The rotor of a small DC motor needs a shaft that carries 0.5 N m from a moulded plate to a pinion. Stations run rearward from the mounting face. Two ball bearings of 6 mm bore sit at −1.8 to 3.2 mm and 65.8 to 70.8 mm, each with a 0.2 mm shim outside it. The shaft must stay between them axially with 0.1 mm of play, also when a pinion is pushed on with 110 N. The plate is moulded on from 47 to 51 mm, and a commutator with a 5.97 mm bore is pressed on behind it. The pinion end is 6 mm across and reaches −20 mm. An encoder end of 4 mm reaches 86.5 mm. The pinion brings 28 N at −5 mm. Yearly need: 40,000.

The loads are light for a 6 mm shaft. Bending at the front bearing is 28 N × 5.7 mm / 21.2 mm³ = 7.5 MPa. The diameter therefore follows the bearings and the pinion, and wear and fit settle the rest. Stainless steel 420 can be hardened, then ground centreless to 5.995 mm on both sides of the knurl, so that the bearings slide on.

Ends, grooves and knurl are turned on bright bar beforehand. Two round-bottomed grooves, 5.2 mm at the root, take snap rings just outside the shims. Stall torque gives 18 MPa in the front one. A knurl 4 mm long and 6.1 mm over its crests grips the moulded plate.

The 6 mm diameter runs on to 74 mm, because the rear ring needs metal behind it. Only then does the shaft step down to 3.995 mm for the encoder.

The part in FreeCAD (millimetres):

```python
"""Shaft."""

import math
import FreeCAD as App
import Part
from FreeCAD import Vector

BODY_L = 71
EDGE = 0.3  # edge break and lead-in
BEARING_W = 5
BEARING_SINK = 0.2
BEARING_SEAT_L = BEARING_W + BEARING_SINK
SHIM_T = 0.2
RING_WIRE = 0.8
RING_GROOVE_D = 5.2
RING_GROOVE_R = 0.5
END_PLAY = 0.1  # set by the choice of shims, from 0.1 to 0.5 thick
BOSS_L = 2
SHAFT_D, SHAFT_FRONT = 5.995, 20  # 6 g5
STUB_D, STUB_REAR, COLLAR_REAR = 3.995, 15.5, 3  # 4 g5, for an encoder or brake
KNURL_D, KNURL_L = 6.1, 4  # carries the torque from the commutator plate
WINDING_L = 43.5
WINDING_AT = 7.5
FRONT_BEARING_AT, REAR_BEARING_AT = BEARING_SINK - BOSS_L, BODY_L - BEARING_SEAT_L
RING_STANDOFF = SHIM_T + END_PLAY / 2 + RING_WIRE / 2
RINGS_AT = (FRONT_BEARING_AT - RING_STANDOFF, REAR_BEARING_AT + BEARING_W + RING_STANDOFF)
DISC_AT = WINDING_AT + WINDING_L
KNURL_AT = DISC_AT - KNURL_L


def rims(part, *places):
    """The circular edges at these places, each a diameter and a height."""
    circles = [edge for edge in part.Edges if isinstance(edge.Curve, Part.Circle)]
    return [edge for edge in circles if any(math.dist((2 * edge.Curve.Radius, edge.Curve.Center.z), place) < 1e-4 for place in places)]


shaft = Part.makeCylinder(SHAFT_D / 2, SHAFT_FRONT + BODY_L + COLLAR_REAR, Vector(0, 0, -SHAFT_FRONT))
stub = Part.makeCylinder(STUB_D / 2, STUB_REAR, Vector(0, 0, BODY_L))
shaft = shaft.fuse(stub).removeSplitter()
shaft = shaft.makeChamfer(EDGE, rims(shaft, (SHAFT_D, -SHAFT_FRONT), (SHAFT_D, BODY_L + COLLAR_REAR), (STUB_D, BODY_L + STUB_REAR)))
knurl = Part.makeCylinder(KNURL_D / 2, KNURL_L, Vector(0, 0, KNURL_AT))
shaft = shaft.fuse(knurl).removeSplitter()
for z in RINGS_AT:
    shaft = shaft.cut(Part.makeTorus(RING_GROOVE_D / 2 + RING_GROOVE_R, RING_GROOVE_R, Vector(0, 0, z)))

result = shaft
Part.show(result)
```
